- A fixed leg of a dancing toy pig. It hides a lifting rod and steadies the rod's upper end.
- Datum: the rod's axis at the platform's top face; front toward -y.
- Rod: 5 x 5 mm, upright, rises and falls 8 mm, 1.4 times a second.
- Platform: ABS, 1.8 mm thick, with 2.6 mm screw holes at y -7.8 and y 5.1, reached from below.
- Body above: its belly hangs 9 mm up at its lowest and rises 7 mm. The leg enters it through an oval opening 17.6 mm wide and 14.4 mm deep, and the body tilts sideways by 7 degrees. On the body's outer side the opening runs up into an arch of 5.5 mm radius, whose crown is 19 mm above the platform at the bottom of the stroke.
- Inside the body, bosses come down to 26.1 mm above the platform at the bottom of the stroke.
- The leg must look like a pig's foot and stay inside the body at the top of the stroke.
- It is knocked and grabbed by children. 400,000 a year.

At its highest the belly is 16 mm up, and the bosses come down to 26.1 mm. The leg is 25.5 mm high, so it always reaches 9.5 mm or more above the belly's lowest point and clears the bosses by 0.6 mm. The crankshaft under the rods sinks 0.1 mm in its bearings, which leaves 0.5 mm. A leg 26 mm high would clear the bosses by only 0.1 mm, and the sinking would use that up: they could knock on the leg at every stroke, however closely its height is held.

At the outer side the leg doesn't stay inside the body while the arch's crown is at 19 mm. Lift and tilt together raise the crown by 8 mm, to 27 mm, and the top of the leg shows under it by 1.5 mm. The bosses leave no room for a leg high enough to cure this. The body's designer is therefore asked to make the arch 2 mm lower, with its crown at 17 mm, so that it rises to 25 mm and hides the leg's top.

It is a cup moulded in skin-coloured ABS, open at the sole, so a plain core forms the inside. The wall is 1.4 mm and the top 1.8 mm. The upper leg is 11.2 mm across, which leaves room in the oval for the tilt. The foot spreads to 15.6 x 21.8 mm, with its toe forward, and gives a broad base against knocks.

A square opening of 5.24 mm in the top guides the rod with 0.12 mm on each side. Placed this high, it holds the rod upright far better than the platform could alone. Two bosses inside, at the platform's holes, have pilots 6.8 mm deep for tapping screws from below, so no screw shows.

CAD program (CadQuery, mm):

```python
"""Leg."""

import math
import cadquery as cq

WALL = 1.8
PIN_DRAFT = 0.6
PILOT_D = 1.9
BOSS_D = 4.6
STAGE_Z = 44
LEG_TOP = 69.5  # clears the body's bosses even when the crankshaft sinks in its bearings
ROD_WIDE = 5
ROD_THICK = 5
SLIDE_PLAY = 0.12
CHEEK = ROD_THICK / 2 + SLIDE_PLAY
TOE_SCREW, HEEL_SCREW = -7.8, 5.1
LEG = [(0, -7.8, 7.8, -14, 7.8, 2), (4, -7.4, 7.4, -13, 7.4, 2), (7, -6.7, 6.7, -10.6, 6.7, 2), (9, -6.2, 6.2, -7.6, 6.2, 2), (12, -6, 6, -6, 6, 2), (LEG_TOP - STAGE_Z, -5.6, 5.6, -5.6, 5.6, 2)]
UPRIGHT = cq.Plane((0, 0, 0), (0, 0, 1), (0, 1, 0))  # rows run up; each gives its reach in x, then in y


def slope(angle):
    return math.tan(math.radians(angle))


def pilot(x, y, z, length):
    """The hole for a tapping screw, from its mouth."""
    return cq.Workplane(obj=cq.Solid.makeCone(PILOT_D / 2, PILOT_D / 2 - length * slope(PIN_DRAFT), length, cq.Vector(x, y, z), cq.Vector(0, 0, 1)))


def rib(x0, x1, y0, y1, z0, z1, draft=PIN_DRAFT):
    """A block that narrows from z0 down to z1."""
    return (
        cq.Workplane("XY")
        .rect(x1 - x0, y1 - y0)
        .extrude(z0 - z1, taper=draft)
        .rotate((0, 0, 0), (1, 0, 0), 180)
        .translate(((x0 + x1) / 2, (y0 + y1) / 2, z0))
    )


def running(steps):
    """The distance from the start to each end of the steps."""
    sums = [0]
    for step in steps:
        sums.append(sums[-1] + step)
    return sums


def last_before(knots, at):
    """The index of the last knot that is not past the place."""
    return sum(knot <= at for knot in knots) - 1


def curve(knots, rows, at):
    """The row at a place between the knots, on curves that never overshoot the rows."""
    steps = [b - a for a, b in zip(knots, knots[1:])]
    rates = [[(v - u) / h for u, v in zip(a, b)] for a, b, h in zip(rows, rows[1:], steps)]
    slopes = [rates[0], *([2 * p * q / (p + q) if p * q > 0 else 0 for p, q in zip(a, b)] for a, b in zip(rates, rates[1:])), rates[-1]]
    k = min(max(last_before(knots, at), 0), len(steps) - 1)
    t, h = (at - knots[k]) / steps[k], steps[k]
    return [(1 + 2 * t) * (1 - t) ** 2 * a + t * (1 - t) ** 2 * h * p + t * t * (3 - 2 * t) * b + t * t * (t - 1) * h * q for a, b, p, q in zip(rows[k], rows[k + 1], slopes[k], slopes[k + 1])]


def section(x, y0, y1, z0, z1, n, mid, draft):
    """An oval across X of fullness n, whose halves lean in from the parting."""
    y, half, edges = (y0 + y1) / 2, (y1 - y0) / 2, []
    for high in (z1 - mid, z0 - mid):
        lean = min(draft * abs(high), 0.6 * half)
        turns = [k * math.pi / 400 for k in range(401)]
        rise = [abs(math.sin(t)) ** (2 / n) if 0 < k < 400 else 0 for k, t in enumerate(turns)]
        fine = [cq.Vector(x, y + (half - lean * r) * math.copysign(abs(math.cos(t)) ** (2 / n), math.cos(t)), mid + high * r) for t, r in zip(turns, rise)]
        run = running((b - a).Length for a, b in zip(fine, fine[1:]))
        spots = [(last_before(run, run[-1] * k / 12), run[-1] * k / 12) for k in range(1, 12)]
        points = [fine[0], *(fine[i] + (fine[i + 1] - fine[i]) * ((s - run[i]) / (run[i + 1] - run[i])) for i, s in spots), fine[-1]]
        ways = [cq.Vector(0, -lean, way * high).normalized() * (run[-1] / 12) for way in (1, -1)]
        edges.append(cq.Edge.makeSpline(points, tangents=ways, parameters=[float(k) for k in range(13)], scale=False))
    return cq.Wire.assembleEdges(edges)


def lean(rows, k, i):
    """How fast a row's value i changes along the rows."""
    a, b = rows[max(k - 1, 0)], rows[min(k + 1, len(rows) - 1)]
    return (b[i] - a[i]) / (b[0] - a[0])


def body(rows, wall=0.0, at=cq.Plane.XY(), count=20):
    """A smooth solid along X through the rows.

    With a wall it is the room inside, which runs past open ends."""
    rows = [(*r, (r[3] + r[4]) / 2) for r in rows]
    rows = [(r[0], *(r[i] + wall * math.hypot(1, lean(rows, k, i)) * (1 if i % 2 else -1) for i in range(1, 5)), *r[5:]) for k, r in enumerate(rows)]
    if wall:
        rows[0] = (rows[0][0] - 1, *rows[0][1:])
        rows[-1] = (rows[-1][0] + 1, *rows[-1][1:])
    knots = running(math.hypot(b[0] - a[0], max(abs(v - u) for u, v in zip(a[1:5], b[1:5]))) for a, b in zip(rows, rows[1:]))
    rows = [curve(knots, rows, knots[-1] * k / (count - 1)) for k in range(count)]
    steep = [min(math.hypot(1, max(abs(lean(rows, k, 1)), abs(lean(rows, k, 2)))), 4) for k in range(count)]
    return cq.Solid.makeLoft([section(*r, slope(1.5) * s).moved(at.location) for r, s in zip(rows, steep)])


def rod_guide(x, y, z):
    return cq.Workplane("XY").box(ROD_WIDE + 2 * SLIDE_PLAY, ROD_THICK + 2 * SLIDE_PLAY, 5, centered=(True, True, False)).translate((x, y, z))


def leg_form(wall):
    return cq.Workplane(obj=body(LEG, wall, at=UPRIGHT, count=26))


high = LEG_TOP - STAGE_Z
room = (
    leg_form(1.4)
    .cut(cq.Workplane("XY").workplane(offset=high - WALL).rect(40, 40).extrude(10))
    .cut(rib(-BOSS_D / 2 - 0.2, BOSS_D / 2 + 0.2, TOE_SCREW - BOSS_D / 2, TOE_SCREW + BOSS_D / 2, 14, -2))  # screw bosses
    .cut(rib(-BOSS_D / 2 - 0.2, BOSS_D / 2 + 0.2, CHEEK, 16, high - WALL, -2))
)
leg = leg_form(0).cut(room).cut(rod_guide(0, 0, high - 3))
for y in (TOE_SCREW, HEEL_SCREW):
    leg = leg.cut(pilot(0, y, 0, 6.8))

result = leg
```
